A linear stage guides its carriage on round steel shafts. This part carries one shaft above a flat bed. Lengths are from one end of the part, heights from the bed.

- Hold a Ø16 shaft with its axis at 31, from 0 to 530, where end blocks begin.
- The shaft has M5 threads in its underside at 40, 190, 340 and 490. They start 2.5 inside its surface and end 10 inside.
- The bed has M5 threads at the same stations, 15 to each side of the axis, reached from above.
- Open bushings, Ø26 x 36, run along the shaft with a 78° gap facing down. The carriage around them has an 18 wide slot below the shaft, and its underside is at 21.
- Each of two bushings brings 301 N sideways with 198 N of lift, or 350 N down.
- Dry indoor use. Longer versions will follow.
- 800 a year.

The same profile is needed over the full length, and 800 a year use 424 m, so it is extruded in 6063-T6, sawn and drilled. Other lengths need no new die.

The foot is 40 x 5. With bed screws 15 from the axis, an 8.5 mm head clears the shaft's side by 2.75, so a key comes straight down.

The web is 8 wide at the top, which keeps it 1.4 from the edges of the bushing's gap and still gives the shaft a seat 7.4 wide. It widens to 14 at the root, where 301 N at 26 mm bends it to about 7 MPa.

The shaft is held from below by M5 x 25 screws in counterbores 6.5 deep. Their tips reach 31.5 and the threads begin at 25.5, so 6 mm engage. The heads stay 1.5 above the bed, and the web keeps 2 mm of wall beside each counterbore.

The part in CadQuery (millimetres):

```python
"""Support rail, drawn with x across, y up from the shaft's axis and z along the rail; the bed is at y = -31."""

import cadquery as cq

TRAVEL = 400  # from block to block
AXIS_HEIGHT = 31  # from the bed to the shaft's axis
SHAFT_D = 16
CLEARANCE = {4: 4.5, 5: 5.5}
COUNTERBORE = {4: 8, 5: 9.5}
CARRIAGE_L = 130
PROFILE_R = 0.5
RAIL_L = TRAVEL + CARRIAGE_L
FOOT_W, FOOT_T, FOOT_HOLE_SPAN = 40, 5, 30
WEB_ROOT_W, WEB_TOP_W, WEB_TOP, WEB_R = 14, 8, -7.1, 1.5
RAIL_PITCH, RAIL_HOLES = 150, 4
RAIL_STATIONS = [RAIL_L / 2 + (k - (RAIL_HOLES - 1) / 2) * RAIL_PITCH for k in range(RAIL_HOLES)]
SHAFT_SCREW_SINK = 6.5


def both_sides(half):
    """A whole outline from its right half."""
    return half + [(-x, y) for x, y in reversed(half)]


RAIL_SECTION = both_sides([(FOOT_W / 2, -AXIS_HEIGHT), (FOOT_W / 2, FOOT_T - AXIS_HEIGHT),
                           (WEB_ROOT_W / 2, FOOT_T - AXIS_HEIGHT), (WEB_TOP_W / 2, WEB_TOP)])

web_roots = cq.selectors.BoxSelector(
    (-WEB_ROOT_W / 2 - 1, FOOT_T - AXIS_HEIGHT - 1, 0),
    (WEB_ROOT_W / 2 + 1, FOOT_T - AXIS_HEIGHT + 1, RAIL_L),
)

rail = (
    cq.Workplane("XY")
    .polyline(RAIL_SECTION)
    .close()
    .extrude(RAIL_L)
    .edges("|Z and (<X or >X)")
    .fillet(PROFILE_R)
    .edges("|Z")
    .edges(web_roots)
    .fillet(WEB_R)
    .cut(cq.Workplane("XY").circle(SHAFT_D / 2).extrude(RAIL_L))
)

# screw holes, from the bed up
rail = (
    rail.copyWorkplane(cq.Workplane("XZ", origin=(0, -AXIS_HEIGHT, 0)))
    .pushPoints([(0, z) for z in RAIL_STATIONS])
    .cboreHole(CLEARANCE[5], COUNTERBORE[5], SHAFT_SCREW_SINK, AXIS_HEIGHT)
    .pushPoints([(side * FOOT_HOLE_SPAN / 2, z) for z in RAIL_STATIONS for side in (-1, 1)])
    .hole(CLEARANCE[5], 2 * FOOT_T)
)

result = rail
```
